The torso turns on a two-armed robot's pedestal and carries both arm drives. Datum, mm: turning axis z, pedestal top z = 0, left arm +x, back +y.

- Waist drive: output face z 57, spigot 135 x 6, twelve M6 on 122; above it a seal 65 x 4 and a 50 shaft to z 62. Its 170 body lies below.
- Arm drives: axis y -100, z 320; seats x ±78; bodies 122 across, ten M5 on 132. Flanges 208 across turn outside x ±98.
- Cover rings: faces x ±123, eight M3 on 225.
- Hatch: 136 across, centre y 72, z 356, facing back and 35° up, six M4 on 123. Harness clamps 24 beneath, M3 at x ±6, ±44.
- Lid: y -97, z 450, M4 at ±38, ±25; two M10 eyebolts, 90 apart, lift 250 kg.
- Front: two 26 mm plugs, x ±36, z 320.
- Tilting 450 N m, turning 841 N m; 300 a year.

One hollow body has to hold three drive seats true to each other, so it is a single casting in A356, milled after casting. At 300 a year a sand mould with cores suits it.

A barrel lies across the chest round the arm axis. It narrows from radius 120 in the middle to about 117 at its ends, which gives the pattern draft. Inside, two webs, 16 mm thick at the seats, carry the arm drives. Outside them the bore opens to 216, 4 mm clear all round the turning flanges. That leaves a 9 mm rim, with the cover rings' M3 threads in its middle.

Just above the floor that sits on the waist drive, the neck is about 236 outside and 218 inside. The tilting load puts 450 N m / 351,000 mm³ = 1.3 MPa on it, so casting sets the wall, not strength. A 16.5 mm floor takes the waist screws, which are reached through an open arm seat. Its upper face stays raw from the sand, and heads that sat on it would bed in and lose the clamping force that holds the turning load. So 2.5 mm of the floor is stock, and it is back spot-faced to 14 mm, 11 mm across at each of the twelve holes. A bar behind the hatch carries the harness clamps, and the 14 mm crown holds the eyebolts.

The part in build123d (millimetres):

```python
"""Torso. Here z = 0 lies 880 below the pedestal's top; x and y are the brief's."""

import math
from bisect import bisect
from dataclasses import dataclass
from functools import cache
from itertools import accumulate
from build123d import *

WAIST_Z = 880
SHOULDER_Z = 1200
SHOULDER_Y = -100
POSE = {"left": (40, -62, -2, -86, -3, 27, 0), "right": (-30, 60, 13, 110, 63, -90, 0)}  # from arms stretched sideways
SEAM, LEAD_IN = 1, 0.5  # gap between two links; chamfer at every fit
STOCK, BORE_STOCK, DRAFT = 4, 2.5, 1.2  # cast on milled faces and in bores; degrees of draft in sand
LEAN = math.tan(math.radians(DRAFT))
PITCH = {3: 0.5, 4: 0.7, 5: 0.8, 6: 1, 8: 1.25, 10: 1.5, 16: 2}
CLEAR = {3: 3.4, 4: 4.5, 5: 5.5, 6: 6.6, 16: 18}
LENGTHS = (6, 8, 10, 12, 16, 20, 25, 30, 35, 40, 45, 50)


@dataclass(frozen=True)
class Actuator:
    """z = 0 is the face that the frame's flange sits on, the output looks along +z, and the leads leave toward +x."""
    d: float  # reducer and flange
    ring_pcd: float
    ring_h: float
    screw: int
    out_d: float  # circular spline
    out_pcd: float
    length: float  # of the reducer
    flex_d: float
    wave_h: float
    flange: float
    frame_d: float
    shaft: float
    bore: float
    bearing: int
    bearing_d: float
    stator_d: float
    gap_d: float
    stator_l: float
    brake_l: float
    watts: int
    brake_nm: float
    lead_d: float  # the motor's three-core lead
    grams: tuple  # reducer, stator, magnets, brake

    top = property(lambda a: a.flange + a.length)  # the output face
    wave_z = property(lambda a: a.top - 1.5 - a.wave_h)
    hub_z = property(lambda a: a.wave_z - WAVE_WEB - 1)
    seat_z = property(lambda a: a.hub_z - 2 * BEARING_W - SEAL_W)
    rotor_z = property(lambda a: -a.stator_l - 1)
    frame_z = property(lambda a: a.rotor_z - 9)
    brake_z = property(lambda a: a.rotor_z - 1 - a.brake_l)
    cap_z = property(lambda a: a.brake_z - CAP_L)
    cap_pcd = property(lambda a: (a.frame_d + a.stator_d) / 2)
    wave_pcd = property(lambda a: a.shaft + 7)
    magnet_d = property(lambda a: a.gap_d - 6)
    tube_d = property(lambda a: a.bore - 1)
    lead_r = property(lambda a: a.stator_d / 2 - 5)
    board_in = property(lambda a: a.shaft / 2 + 3.5)
    board_out = property(lambda a: min(a.stator_d / 2 - 1, a.board_in + 20))
    board_pcd = property(lambda a: 2 * a.board_out - 9.5)
    disc_d = property(lambda a: a.shaft + 20)
    earth_x = property(lambda a: math.sqrt(a.cap_pcd ** 2 / 4 - EARTH_SCREW_Y ** 2))
    hub_end = property(lambda a: a.brake_z - DISC_Z - DISC_T - HUB_L)
    key_z = property(lambda a: a.rotor_z - 7 + KEY_L / 2)


SIZES = {20: Actuator(90, 84, 16, 3, 70, 62, 28.5, 50, 7.5, 5, 78, 25, 20, 6805, 37, 66, 44, 16, 14, 200, 0.8, 3.5, (810, 190, 35, 260)),
         25: Actuator(110, 102, 20, 4, 85, 77, 34, 62, 8.5, 6, 94, 30, 25, 6806, 42, 82, 54, 19, 15, 400, 1.6, 4, (1310, 360, 55, 420)),
         32: Actuator(142, 132, 25, 5, 110, 100, 42, 81, 11, 7, 122, 40, 33, 6808, 52, 110, 72, 24, 17, 700, 3.2, 4.5, (2940, 830, 95, 850)),
         40: Actuator(170, 158, 28, 6, 135, 122, 49, 100, 13, 8, 146, 50, 43, 6810, 65, 134, 88, 30, 20, 800, 5, 4.5, (5100, 1540, 150, 1500))}
BEARING_W = 7
SEAL_W = 4
WAVE_WEB = 4
CAP_L = 15
KEY_L = 18
DISC_Z = 6
DISC_T = 1
HUB_L = 5
PILOT_L, SOCKET_L = 6, 16  # a link's grip on a circular spline and on a frame
EARTH_SCREW_Y = 15
RING_ANGLES = range(15, 360, 30)
MOUNT_ANGLES = [a for a in range(0, 360, 30) if a % 180]
CHEST_R, CHEST_END_R, CHEST_X, CHEST_BORE, TORSO_WALL, TORSO_FLOOR, NECK_BLEND = 120, 117, 123, 216, 8, 14, 22
CAST_FLOOR, WAIST_SPOT = TORSO_FLOOR + BORE_STOCK, 11  # the floor as cast; diameter of the back spot-faces that bring it to TORSO_FLOOR under the waist screws' heads
NECK = [(WAIST_Z - STOCK + SEAM, 118, -118, 118, 2, 2), (950, 118, -119, 118, 2, 2), (1005, 118, -128, 119, 2.1, 2.2), (1050, 117, -145, 120, 2.3, 2.6), (1095, 114, -172, 116, 2.4, 3), (1150, 108, -196, 103, 2.5, 3.2),
        (1220, 104, -200, 70, 2.7, 3.2), (1275, 100, -186, 24, 2.8, 3.2), (1304, 93, -168, -8, 2.8, 3), (1320, 82, -157, -30, 2.8, 3), (1334, 66, -147, -47, 3, 3)]  # z, half width, front, back, fullness behind and in front
CROWN_Z = 1330
CROWN_Y = -97
CROWN_T = 14
LID_OPENING = (64, 40, 14)
LID_T = 2
LID_SCREWS = [(a * 38, b * 25) for a in (1, -1) for b in (1, -1)]
EYES, EYE_THREAD = [(way * 45, 0) for way in (1, -1)], 10  # threads under the lid for the DIN 580 eyebolts that the robot is lifted by
SHOULDER_SEAT, SKIRT_BORE = 78, 218
CHEST_PLUG_X, CHEST_PLUG_D, CHEST_PLUG_HOLE, CHEST_PLUG_Y = 36, 34, 26, -218
RING_T = 2
RING_PCD = 225
RING_ANGLES_HALF = (-78, -26, 26, 78)
HATCH_AT, HATCH_TILT, HATCH_D, HATCH_OPENING, HATCH_PCD, HATCH_BAR = (0, 72, 1236), 35, 136, 108, 123, 24  # service hatch in the back, with a bar for the plugs so far below it
HATCH_PLUG_X = 25
SADDLE_T = 1
SADDLE_SCREW = 19


def section(x, half, low, high, n_high, n_low, draft):
    """The outline across x: widest at z = 0, a superellipse above and below; with low = 0 it is closed by a straight line."""
    edges = []
    for height, power in ((high, n_high), (low, n_low)):
        if not height:
            edges.append(Edge.make_line((x, half, 0), (x, -half, 0)))
            continue
        lean = min(draft * abs(height), 0.6 * half)
        turns = [k * math.pi / 400 for k in range(401)]
        rise = [abs(math.sin(t)) ** (2 / power) if 0 < k < 400 else 0 for k, t in enumerate(turns)]
        fine = [Vector(x, (half - lean * r) * math.copysign(abs(math.cos(t)) ** (2 / power), math.cos(t)), height * r) for t, r in zip(turns, rise)]
        run = [0, *accumulate((b - a).length for a, b in zip(fine, fine[1:]))]
        spots = [(bisect(run, s := run[-1] * k / 12) - 1, s) for k in range(1, 12)]
        points = [fine[0], *(fine[i] + (fine[i + 1] - fine[i]) * ((s - run[i]) / (run[i + 1] - run[i])) for i, s in spots), fine[-1]]
        ways = [Vector(0, -lean, way * height).normalized() * (run[-1] / 12) for way in (1, -1)]
        edges.append(Edge.make_spline(points, ways, parameters=list(range(13)), scale=False))
    return Wire(edges)


def even(rows, count):
    """Rows at even steps, on curves that pass through the given ones and never overshoot them."""
    steps = [math.hypot(b[0] - a[0], max(abs(v - u) for u, v in zip(a[1:4], b[1:4]))) for a, b in zip(rows, rows[1:])]
    rates = [[(v - u) / h for u, v in zip(a, b)] for a, b, h in zip(rows, rows[1:], steps)]
    slopes = [rates[0], *([2 * p * q / (p + q) if p * q > 0 else 0 for p, q in zip(a, b)] for a, b in zip(rates, rates[1:])), rates[-1]]
    out = []
    for i in range(count):
        s, k = i * sum(steps) / (count - 1), 0
        while k < len(steps) - 1 and s > steps[k]:
            s, k = s - steps[k], k + 1
        t, h = s / steps[k], steps[k]
        out.append([(1 + 2 * t) * (1 - t) ** 2 * a + t * (1 - t) ** 2 * h * p + t * t * (3 - 2 * t) * b + t * t * (t - 1) * h * q for a, b, p, q in zip(rows[k], rows[k + 1], slopes[k], slopes[k + 1])])
    return out


def upright(rows, wall=0):
    """A smooth solid along z through rows of (z, half width, front, back, fullness behind, fullness in front); with wall, the room in it."""
    along = Plane((0, 0, 0), (0, 0, 1), (0, 1, 0))
    return Solid.make_loft([along.offset((front + back) / 2) * section(z, half - wall, (front - back) / 2 + wall, (back - front) / 2 - wall, *n, 0) for z, half, front, back, *n in even(rows, 24)])


def chamfered(points):
    """A closed outline of (radius, height) points; a third number chamfers that corner."""
    out = []
    for before, (r, z, *cut), after in zip(points[-1:] + points, points, points[1:] + points[:1]):
        for other in (before, after) if cut else ():
            t = cut[0] / math.hypot(other[0] - r, other[1] - z)
            out.append((r + (other[0] - r) * t, z + (other[1] - z) * t))
        out += [] if cut else [(r, z)]
    return out


def spun(points, at=Plane.XY):
    """The solid of revolution about a plane's normal through (radius, height) points."""
    with BuildPart() as solid:
        with BuildSketch(Plane.XZ):
            with BuildLine():
                Polyline(chamfered(points), close=True)
            make_face()
        revolve(axis=Axis.Z)
    return solid.part.moved(at.location)


def ring(inner, outer, low, high, edge=0.0):
    """The outline of a plain ring, from its diameters."""
    return [(d / 2, z, *[edge] * bool(edge)) for d, z in ((inner, low), (outer, low), (outer, high), (inner, high))]


def rod(d, low, high, at=Plane.XY):
    return Solid.make_cylinder(d / 2, abs(high - low), at.offset(min(low, high)))


def slab(x, y, z, at=Plane.XY):
    """A box between two values on each axis."""
    return Solid.make_box(x[1] - x[0], y[1] - y[0], z[1] - z[0]).moved(at.location * Pos(x[0], y[0], z[0]))


def drafted(low, high, at):
    """The room between two faces that close in by the draft to both sides of a plane's y = 0; low and high lie along its z."""
    wide = 130
    with BuildPart() as room:
        with BuildSketch(Plane(at.origin, at.y_dir, at.x_dir)):
            with BuildLine():
                Polyline((0, low), (wide, low + wide * LEAN), (wide, high - wide * LEAN), (0, high), (-wide, high - wide * LEAN), (-wide, low + wide * LEAN), close=True)
            make_face()
        extrude(amount=300, both=True)
    return room.part


def polar(pcd, angles):
    return [(pcd / 2 * math.cos(math.radians(a)), pcd / 2 * math.sin(math.radians(a))) for a in angles]


def flipped(at, z=0):
    """The plane at that height, looking the other way."""
    return Plane(at.offset(z).origin, at.x_dir, -at.z_dir)


def screw_length(d, grip):
    """The shortest stock screw that goes 1.5 diameters into its thread."""
    return next(length for length in LENGTHS if length >= grip + 1.5 * d)


@dataclass(frozen=True)
class Holes:
    """Equal holes that start on a plane and run against its normal. thread: the tapped depth; sink: diameter and depth of a counterbore."""
    name: str
    at: Plane
    points: list
    d: float
    depth: float
    thread: float = 0
    sink: tuple = ()
    reamed: bool = False

    drill = property(lambda h: round((h.d - PITCH[h.d]) * 10 + 0.01) / 10 if h.thread else h.d)

    def places(self, lift=0):
        return [self.at.location * Pos(x, y, lift) for x, y in self.points]


def tapped(name, at, points, d, grip):
    """Blind threads for screws that pass through grip first."""
    thread = screw_length(d, grip) - grip + 1.5 * PITCH[d]
    return Holes(name, at, points, d, thread + 2 * PITCH[d], thread)


def drill(*patterns):
    """Cuts holes in the part that is being built."""
    for holes in patterns:
        steps = [holes.sink] * bool(holes.sink) + [(holes.d, holes.thread)] * (0 < holes.thread < holes.depth) + [(holes.d if holes.thread == holes.depth else holes.drill, holes.depth)]
        outline, last = [(0, 0.5)], 0.5
        for d, depth in steps:
            outline += [(d / 2, last), (d / 2, last := -depth)]
        with Locations(*holes.places()):
            add(spun(outline + [(0, last)]), mode=Mode.SUBTRACT)


def socket_outline(a):
    """The bore that takes an actuator's frame."""
    r = a.frame_d / 2
    return [(0, 1), (r + LEAD_IN + 1, 1), (r, -LEAD_IN), (r, -SOCKET_L - 1), (0, -SOCKET_L - 1)]


def socket_holes(a, at):
    return tapped("ACTUATOR SCREWS", at, polar(a.ring_pcd, MOUNT_ANGLES), a.screw, a.flange + a.ring_h)


def cup_steps(a, floor):
    """The bores that take a reducer, its circular spline and the output seal, and the cable way: diameter and height of each."""
    return [(a.d + 2, a.top - PILOT_L), (a.out_d, a.top), (a.bearing_d, a.top + SEAL_W), (a.shaft + 2, floor + 1)]


def stepped(steps, start, leads=()):
    """The outline of bores that narrow upward from start; those numbered in leads get a lead-in."""
    outline = [(0, start)]
    for k, (d, z) in enumerate(steps):
        outline += [(d / 2 + LEAD_IN, start), (d / 2, start + LEAD_IN)] if k in leads else [(d / 2, start)]
        outline.append((d / 2, start := z))
    return outline + [(0, start)]


WAIST = Plane((0, 0, WAIST_Z), (0, 1, 0), (0, 0, 1))
CHEST = [Plane((0, SHOULDER_Y, SHOULDER_Z), (0, 0, 1), (way, 0, 0)) for way in (1, -1)]
CROWN = Plane((0, CROWN_Y, CROWN_Z))
HATCH = Plane(HATCH_AT, (-1, 0, 0), (0, math.cos(math.radians(HATCH_TILT)), math.sin(math.radians(HATCH_TILT))))
BREAST = Plane((0, CHEST_PLUG_Y, SHOULDER_Z), (1, 0, 0), (0, -1, 0))


@cache
def torso_casting():
    end = CHEST_X + STOCK
    with BuildPart() as casting:
        add(spun([(0, -end), (CHEST_END_R, -end), (CHEST_R, 0), (CHEST_END_R, end), (0, end)], CHEST[0]))
        with BuildPart():
            add(upright(NECK))
            add(drafted(NECK[0][0] + 0.1, NECK[-1][0] - 0.1, Plane.XY.rotated((0, 0, 90))), mode=Mode.INTERSECT)
        fillet(casting.edges(Select.NEW), NECK_BLEND)
        with BuildPart():
            add(spun([(0, STOCK + 1), (HATCH_D / 2 + 1, STOCK + 1), (HATCH_D / 2 + 11, -42), (0, -42)], HATCH))
            add(drafted(-50, STOCK, Plane(HATCH.origin, HATCH.y_dir, HATCH.z_dir)), mode=Mode.INTERSECT)
        fillet(casting.edges(Select.NEW), 8)
    return casting.part


@cache
def torso_room():
    waist, shoulder = SIZES[40], SIZES[32]
    floor, web = WAIST_Z + waist.top + CAST_FLOOR, SHOULDER_SEAT - SOCKET_L
    with BuildPart() as room:
        add(upright(NECK, TORSO_WALL + 1))
        add(slab((-200, 200), (-300, 200), (800, floor)), mode=Mode.SUBTRACT)
        add(slab((-200, 200), (-300, 200), (CROWN_Z - CROWN_T, CROWN_Z + 20)), mode=Mode.SUBTRACT)
        add(rod(CHEST_BORE + 4, -web, web, CHEST[0]))
        for side in CHEST:
            add(rod(2 * CHEST_END_R, web, CHEST_X + 9, side), mode=Mode.SUBTRACT)
            add(spun([(0, web - 1), (shoulder.frame_d / 2 - BORE_STOCK, web - 1), (shoulder.frame_d / 2 - BORE_STOCK, SHOULDER_SEAT + BORE_STOCK), (shoulder.d / 2 + 4, SHOULDER_SEAT + BORE_STOCK),
                      (shoulder.d / 2 + 12, SHOULDER_SEAT - 5), (CHEST_BORE / 2, SHOULDER_SEAT - 5, 4), (CHEST_BORE / 2, CHEST_X + 2 * STOCK), (0, CHEST_X + 2 * STOCK)], side))
        add(spun([(0, -2 * STOCK), (SKIRT_BORE / 2, -2 * STOCK), (SKIRT_BORE / 2, waist.top + 3, 5), (waist.d / 2 + 2, waist.top + 3), (waist.d / 2 - 9, waist.top - PILOT_L - BORE_STOCK), (waist.out_d / 2 - BORE_STOCK, waist.top - PILOT_L - BORE_STOCK),
                  (waist.out_d / 2 - BORE_STOCK, waist.top - BORE_STOCK), (waist.shaft / 2 - 2, waist.top - BORE_STOCK), (waist.shaft / 2 - 2, waist.top + CAST_FLOOR + 2), (0, waist.top + CAST_FLOOR + 2)], WAIST))
        with BuildSketch(CROWN.offset(-24)):
            RectangleRounded(*LID_OPENING)
        extrude(amount=24 + 2 * STOCK)
        add(spun(ring(HATCH_OPENING, HATCH_D + 2, -14, 9), HATCH), mode=Mode.SUBTRACT)
        add(rod(HATCH_OPENING, -HATCH_BAR - 12, 2 * STOCK, HATCH))
        add(slab((-110, 110), (-12, 12), (-HATCH_BAR - 9, -HATCH_BAR + BORE_STOCK), HATCH), mode=Mode.SUBTRACT)
    return room.part


def torso_holes():
    waist = SIZES[40]
    holes = {"output": Holes("WAIST SCREWS", flipped(WAIST, waist.top), polar(waist.out_pcd, RING_ANGLES), CLEAR[waist.screw], CAST_FLOOR + 1.5),
             "seats": Holes("WAIST SCREW SEATS", WAIST.offset(waist.top + CAST_FLOOR), polar(waist.out_pcd, RING_ANGLES), WAIST_SPOT, BORE_STOCK),
             "lid": tapped("LID SCREWS", CROWN, LID_SCREWS, 4, LID_T), "hatch": tapped("HATCH SCREWS", HATCH, polar(HATCH_PCD, range(0, 360, 60)), 4, LID_T),
             "saddle": tapped("SADDLE SCREWS", HATCH.offset(-HATCH_BAR), [(way * HATCH_PLUG_X + s * SADDLE_SCREW, 0) for way in (1, -1) for s in (1, -1)], 3, SADDLE_T),
             "eyes": Holes("LIFTING EYES", CROWN, EYES, EYE_THREAD, CROWN_T + 2, CROWN_T + 2),
             "plugs": Holes("CHEST PLUGS", BREAST, [(way * CHEST_PLUG_X, 0) for way in (1, -1)], CHEST_PLUG_HOLE, 12)}
    for side, at in zip(POSE, CHEST):
        holes[side + " socket"] = socket_holes(SIZES[32], at.offset(SHOULDER_SEAT))
        holes[side + " ring"] = tapped("RING SCREWS", at.offset(CHEST_X), polar(RING_PCD, [half + a for half in (90, 270) for a in RING_ANGLES_HALF]), 3, RING_T)
    return holes


waist, shoulder = SIZES[40], SIZES[32]
with BuildPart() as torso:
    add(torso_casting())
    add(torso_room(), mode=Mode.SUBTRACT)
    add(rod(300, -20, SEAM, WAIST), mode=Mode.SUBTRACT)
    add(spun(stepped(cup_steps(waist, waist.top + CAST_FLOOR), 0, (1, 2)), WAIST), mode=Mode.SUBTRACT)
    for side in CHEST:
        add(rod(300, CHEST_X, CHEST_X + 20, side), mode=Mode.SUBTRACT)
        add(rod(shoulder.d + 24, SHOULDER_SEAT, SHOULDER_SEAT + 9, side), mode=Mode.SUBTRACT)
        add(spun(socket_outline(shoulder), side.offset(SHOULDER_SEAT)), mode=Mode.SUBTRACT)
    add(rod(300, 0, 20, CROWN), mode=Mode.SUBTRACT)
    add(rod(HATCH_D + 10, 0, 9, HATCH), mode=Mode.SUBTRACT)
    add(rod(HATCH_OPENING - 4, -HATCH_BAR, -HATCH_BAR + 9, HATCH), mode=Mode.SUBTRACT)
    for way in (1, -1):
        add(rod(CHEST_PLUG_D + 1, 0, 9, Plane(BREAST.location * Pos(way * CHEST_PLUG_X, 0))), mode=Mode.SUBTRACT)
    drill(*torso_holes().values())

result = torso.part
```
